- Closes the back of a yarn winder's gear housing and carries three shafts. Datum: its outer face x = 0, housing toward −x; y = 0 mid-width; z = 0 table.
- Meets the body at x = −11.5: outline 70 × 110 mm, top corners R22 (−y) and R33, wall 2.4 mm. Below z = 15 the seam runs under the body's rounded heel (R7) to x = −17.5 at z 9, then back over the base at z 7 to 6.5; the base's tail ends at x = −8.
- Two 2.9 × 13 mm screws, heads ø5.5, at y 0, z 17 and 91.5. The lower one also clamps an eye of the base, whose rear face is at x = −8.5.
- Crank, ø6, passes through at (0, 53.4); a washer bears toward the cover at x = −10.4. Its inner end runs in the body near x = −25. The hand pushes with up to 50 N at x = 42.
- Spindle end, ø5, reaches x = −6 at (−13, 88); up to 185 N sideways.
- Gear journal, ø8, reaches x = −7 at (12.5, 19.1), shoulder at −15.5.
- A clamp tongue, 20 × 5 mm, enters at z 2.2 to 8.5.
- 50,000 a year; handled, seen from behind.

Three shafts have to find their bearings as this piece closes, which decides its inside. It is moulded in ABS with a 2.4 mm wall and parts along the seam.

- **Crank bearing:** 10.1 mm long. The hand's 50 N becomes 50 × 67/20 ≈ 168 N there, or 168/(6 × 10.1) = 2.8 MPa.
- **Spindle and gear journal:** blind bores, so the outside stays closed to lint. Each has a 0.8 mm lead-in, because both shafts enter unseen.
- **Ribs:** two crossed ribs, 8.4 mm high, carry the spindle's 185 N from its bearing to the walls.
- **Seam:** a lip 2.2 mm high centres the cover in the body, with 0.1 mm of play.
- **Screws:** wells 10 and 4.5 mm deep sink the heads. The lower well's boss ends at x = −8.5 and presses on the base's eye.
- **Tongue:** an opening 21 mm wide, under a hood, lets it through.
- **Outside:** large edge radii, since hands pass close to it.

The model, in CadQuery:

```python
"""Cover."""

import cadquery as cq
from math import copysign, cos, radians, sin, sqrt, tan

length, width, height = 102, 70, 110
wall = 2.4
root_r = 0.6
draft = 1
play = 0.25
end_play = 0.3
snug = 0.05
seam_x = -11.5
front_x = -31
split_z = 9
near_r, far_r = 22, 33  # the upright's shoulders; the near one is centred on the spool
cover_r = 11
bottom_r = 7.5
heel_r = 6
edge_r = 1.5
ear_z, tail_x, shut_off = 7, -8, 0.5  # the stepped seam between cover and base
lip = 1.1
lip_h = 2.2
well_d, tie_z = 7.5, 17
wells = {91.5: 10, tie_z: 4.5}  # height: depth of the cover's screw wells
collar_d, collar_h = 12, 2.5
channel_w = 21
channel_h = 8.5
mouth_x = tail_x - shut_off
rib = 1.3
rib_h = 4.2
rib_angle = 60
spool_y, spool_z = near_r - width / 2, height - near_r
hub_d = 9.6
boss_wall = 1.6
clear_d = 3.4
washer_t = 1.6
spur_m, drive_teeth, pinion_teeth, lay_teeth = 1, 59, 15, 14
gear_x = -19
lay_w = 7
lead_in = 0.8
crank_z = spool_z - sqrt((spur_m * (drive_teeth + pinion_teeth) / 2) ** 2 - spool_y**2)
lay_centres, lay_angle = spur_m * (drive_teeth + lay_teeth) / 2, 290
lay_y, lay_z = lay_centres * cos(radians(lay_angle)), crank_z + lay_centres * sin(radians(lay_angle))
drive_hub, lay_hub = (-22.5, -12), (-27.8, gear_x + lay_w / 2)  # thrust faces
lay_end_d = 8
rod_d = 6
journal_d = 5
slope, fine = tan(radians(draft)), tan(radians(draft / 2))  # bearings and the screws' clearance holes have half the draft


def boss(y, z, d, tip, root, lean=slope):
    """A round boss along x, d across at its tip and drafted toward its root."""
    run = abs(root - tip)
    return cq.Workplane(
        obj=cq.Solid.makeCone(d / 2, d / 2 + run * lean, run, cq.Vector(tip, y, z), cq.Vector(root - tip, 0, 0))
    )


def cored(body, y, z, d, floor, mouth, lean=slope):
    """A moulded hole, d across at its floor and drafted toward its mouth."""
    return body.cut(boss(y, z, d, floor, mouth, lean))


def post(body, y, z, d, tip, root, lean=slope):
    """A boss that grows out of a wall, with a fillet round its root."""
    return (
        body.union(boss(y, z, d, tip, root + copysign(root_r, root - tip), lean))
        .edges(cq.selectors.NearestToPointSelector((root, y, z)))
        .fillet(root_r)
    )


def funnel(body, y, z, d, mouth, floor, size=lead_in):
    """A lead-in at the mouth of a hole."""
    return cored(body, y, z, d, mouth + copysign(size, floor - mouth), mouth, lean=1)


def upright(inset, to_x):
    """The upright's outline, drafted forward from the seam."""
    outline = (
        cq.Sketch()
        .push([(0, (height - inset) / 2)])
        .rect(width - 2 * inset, height - inset)
        .reset()
        .vertices(">X and >Y")
        .fillet(near_r - inset)
        .reset()
        .vertices("<X and >Y")
        .fillet(far_r - inset)
        .reset()
    )
    return (
        cq.Workplane(cq.Plane((seam_x, 0, 0), (0, -1, 0), (-1, 0, 0)))
        .placeSketch(outline)
        .extrude(seam_x - to_x, taper=draft)
    )


def channel(start_x, end_x, floor_z, outset=0):
    """The room for a table clamp's tongue, drafted inward."""
    outline = (
        cq.Sketch()
        .rect(channel_w + 2 * outset, channel_h - floor_z + 2 * outset)
        .vertices()
        .fillet(edge_r + outset)
        .reset()
    )
    return (
        cq.Workplane(cq.Plane((start_x, 0, (floor_z + channel_h) / 2), (0, -1, 0), (-1, 0, 0)))
        .placeSketch(outline)
        .extrude(start_x - end_x, taper=draft)
    )


def cover_side():
    """All that lies behind the cover's seam, which steps round the body's heel and the base's tail."""
    heel_x = seam_x - heel_r
    return (
        cq.Workplane("XZ")
        .polyline([
            (heel_x, split_z), (heel_x + 0.1, ear_z), (tail_x - shut_off, ear_z - shut_off), (tail_x, 0),
            (tail_x, -height), (length, -height), (length, 2 * height), (seam_x, 2 * height), (seam_x, split_z + heel_r),
        ])
        .radiusArc((heel_x, split_z), heel_r + 1)
        .close()
        .extrude(width, both=True)
    )


def pillow(inset):
    """The cover's rounded form."""
    return (
        cq.Workplane("XY", origin=(front_x / 2 - inset, 0, height / 2))
        .box(-front_x, width - 2 * inset, height - 2 * inset)
        .edges("|X and >Z and <Y")
        .fillet(near_r - inset)
        .edges("|X and >Z and >Y")
        .fillet(far_r - inset)
        .faces(">X")
        .edges("not <Z")
        .fillet(cover_r - inset)
        .faces("<Z")
        .edges("not <X")
        .fillet(bottom_r - inset)
    )


# the lip that centres it in the body
rim = (
    upright(wall - lip, seam_x - lip_h)
    .cut(pillow(wall))
    .cut(cq.Workplane("XY").box(length, width, split_z + heel_r + 1, centered=(True, True, False)))
)

cover = (
    pillow(0)
    .cut(pillow(wall))
    .intersect(cover_side())
    .union(rim)
    .union(channel(0, tail_x, -channel_h, boss_wall).intersect(pillow(wall / 2)))  # a hood up to the base's channel
    .cut(channel(0, seam_x, -channel_h))
)

for z, depth in wells.items():
    floor_d = well_d - 2 * depth * slope
    cover = post(cover, 0, z, floor_d + 2 * boss_wall, -depth - boss_wall, -wall)
# bears on the base's eye
cover = cover.union(boss(0, tie_z, clear_d + 2 * boss_wall, mouth_x, -wells[tie_z] - boss_wall))
for z, depth in wells.items():
    floor_d = well_d - 2 * depth * slope
    cover = cored(cover, 0, z, floor_d, -depth, 0)
    cover = cored(cover, 0, z, clear_d, -depth, seam_x - wall, fine)

thrust_x = drive_hub[1] + washer_t + end_play
cover = cover.union(boss(0, crank_z, collar_d, collar_h, 0))
cover = post(cover, 0, crank_z, hub_d, thrust_x, -wall)
cover = cored(cover, 0, crank_z, rod_d + play, 0, thrust_x, fine)
cover = cored(cover, 0, crank_z, well_d, 0, collar_h)

# rear bearings of spindle and lay gear
for y, z, d, end in ((spool_y, spool_z, journal_d, seam_x), (lay_y, lay_z, lay_end_d, lay_hub[1] + end_play)):
    cover = post(cover, y, z, d + 2 * boss_wall, end, -wall)
    cover = cored(cover, y, z, d + play - snug, -wall, end, fine)
    cover = funnel(cover, y, z, d + play, end, -wall)

# ribs take a knock on the spool from its rear bearing to the walls
rib_start = journal_d / 2 + 1
ribs = (
    cq.Workplane(cq.Plane((-wall, spool_y, spool_z), (0, 1, 0), (-1, 0, 0)))
    .polarArray((near_r + rib_start) / 2, -rib_angle, 360, 4)
    .rect(near_r - rib_start, rib)
    .extrude(2 * rib_h, taper=draft)
)
cover = cover.union(ribs.intersect(pillow(wall / 2)))

result = cover
```
